A driverless floor scrubber rests its front on two swivel castors, and one cross-piece must hold both and tie the chassis together. Measured from its middle (x forward, y sideways), the castors' swivel axes are at y ±228; each has a 77 × 67 mm top plate with M8 holes 61.5 mm apart along x and 51.5 mm along y. Two upright 5 mm steel chassis plates stand on the cross-piece at y 184 to 189 on each side. The brush unit moves up and down behind it and comes as near as x −52. Each castor carries up to 650 N, and its wheel trails the swivel by 30 mm in any direction. The floor is wet with detergent and coolant. The yearly need is 150.

Both castors should stand in one plane, so I make the cross-piece a single flat plate, 88 × 532 × 5 mm, laser cut from S235, welded under the chassis plates and powder coated. The 88 mm width clears the brush unit by 8 mm and leaves 8.7 mm of steel outside the bolt holes.

The worst load comes with a wheel trailing outward, when it acts at y 258. At the inner bolt holes the moment is 650 N × 56 mm = 36 N m. Two 9 mm holes leave 70 mm of width there, a section modulus of 292 mm³, so the stress is about 124 MPa. At the chassis plate it is 650 × 69 / 367 = 122 MPa. Both are near half of the steel's 235 MPa yield.

Eight 9 mm holes give the M8 bolts room for weld distortion. The corners have a 14 mm radius, so that no sharp point is left near the floor.

The part in FreeCAD (millimetres):

```python
"""Castor beam."""

import FreeCAD as App
import Part
from FreeCAD import Vector

SIDES = (1, -1)  # left, right
PLATE_T = 5
CASTOR_X = 272
CASTOR_Y = 228
CASTOR_HOLES = (61.5, 51.5)
BEAM_W = 88
BEAM_L = 532
CLEAR = {3: 3.4, 4: 4.5, 5: 5.5, 6: 6.6, 8: 9, 10: 10.5}  # clearance holes


def grid_of(dx, dy, x=0.0, y=0.0):
    return list(dict.fromkeys((x + i * dx / 2, y + j * dy / 2) for i in SIDES for j in SIDES))


def pierce(shape, d, spots):
    """Round holes through the plate."""
    return shape.cut([Part.makeCylinder(d / 2, PLATE_T + 2, Vector(x, y, -1)) for x, y in spots])


CASTOR_BOLTS = [p for side in SIDES for p in grid_of(*CASTOR_HOLES, CASTOR_X, side * CASTOR_Y)]

beam = Part.makeBox(BEAM_W, BEAM_L, PLATE_T, Vector(-BEAM_W / 2, -BEAM_L / 2, 0))
corners = [e for e in beam.Edges if abs(e.CenterOfMass.z - PLATE_T / 2) < 0.01]
beam = beam.makeFillet(14, corners)
beam = pierce(beam, CLEAR[8], [(x - CASTOR_X, y) for x, y in CASTOR_BOLTS])

result = beam
Part.show(result)
```
